Six of these sit round the edge of a robot wheel and let it slide sideways while it still grips forwards.
- The wheel must roll on a circle of 76.2 mm diameter.
- Each turns freely on a fixed 3.175 mm steel pin, set tangentially with its axis 28.6 mm from the wheel's centre.
- A brass eyelet is pushed into each end as the bearing: 4 mm outside, 7.5 mm long, with a rim 7 mm across and 0.5 mm thick. It must stay in without glue.
- The walls beside the roller stand 19.4 mm apart, eyelet rims included. The window round it has a radius of 10.1 mm at mid-length.
- One roller may have to carry 223 N.
- Floors are carpet, foam tile or wood.
- Yearly quantity 24,000.

Grip and quiet running ask for rubber. I choose a hard grade, 85 Shore A, for the load; how far it flattens under 223 N is to be tested. Each piece is pressed and cured in a mould that parts round the crown.

With the pin 28.6 mm from the centre, a 19 mm diameter reaches the 38.1 mm rolling radius. The barrel follows the wheel's own circle, so it narrows to a radius of 8.4 mm at the ends before their 1 mm rounding. A plain cylinder would stand outside the circle at its ends and lift the wheel.

With one row of six, the wheel misses the need for a 76.2 mm circle: it keeps to it only on the crowns. Each crown covers about 25° of its 60° share; between two rollers the wheel stands on their rounded ends and sinks 1.7 mm, six times a turn. No shape of this roller cures that: the walls leave room for only 18.4 mm of length, and longer rollers would run into one another before they closed the gaps. To roll on the circle all round, the wheel needs a second row of six of these rollers, turned by 30°, which cuts the drop to about 0.04 mm and doubles the yearly quantity to 48,000. Set 20 mm outboard of the first, the second row clears its 19 mm rollers by at least 1 mm, and the axle must be 20 mm longer. All this goes beyond the brief, so the choice is the lead engineer's, before the wheel is made. I advise the second row; a single row keeps the 1.7 mm drop.

The walls leave 18.4 mm between the eyelet rims. The roller is 18 mm long, which leaves 0.4 mm of end play in all.

The bore is 3.7 mm, so the rubber grips the 4 mm eyelets by 0.3 mm. Together they line 15 of the 18 mm, and the rubber itself does not run on the pin.

The part in build123d (millimetres):

```python
"""Roller."""

import math
from build123d import *

WHEEL_D = 76.2
ROLLER_D = 19
ROLLER_L = 18
ROLLER_EDGE = 1
ROLLER_AT = (WHEEL_D - ROLLER_D) / 2
ROLLER_BORE = 3.7


def barrel_radius(along):
    """A roller's crown follows the wheel's circle."""
    return math.sqrt((WHEEL_D / 2) ** 2 - along**2) - ROLLER_AT


end = ROLLER_L / 2
with BuildPart() as roller:
    with BuildSketch(Plane.XZ) as section:
        with BuildLine():
            ThreePointArc((barrel_radius(end), -end), (ROLLER_D / 2, 0), (barrel_radius(end), end))
            Polyline((barrel_radius(end), end), (ROLLER_BORE / 2, end), (ROLLER_BORE / 2, -end), (barrel_radius(end), -end))
        make_face()
        fillet(section.vertices().group_by(Axis.X)[-1], ROLLER_EDGE)
    revolve(axis=Axis.Z)

result = roller.part
```
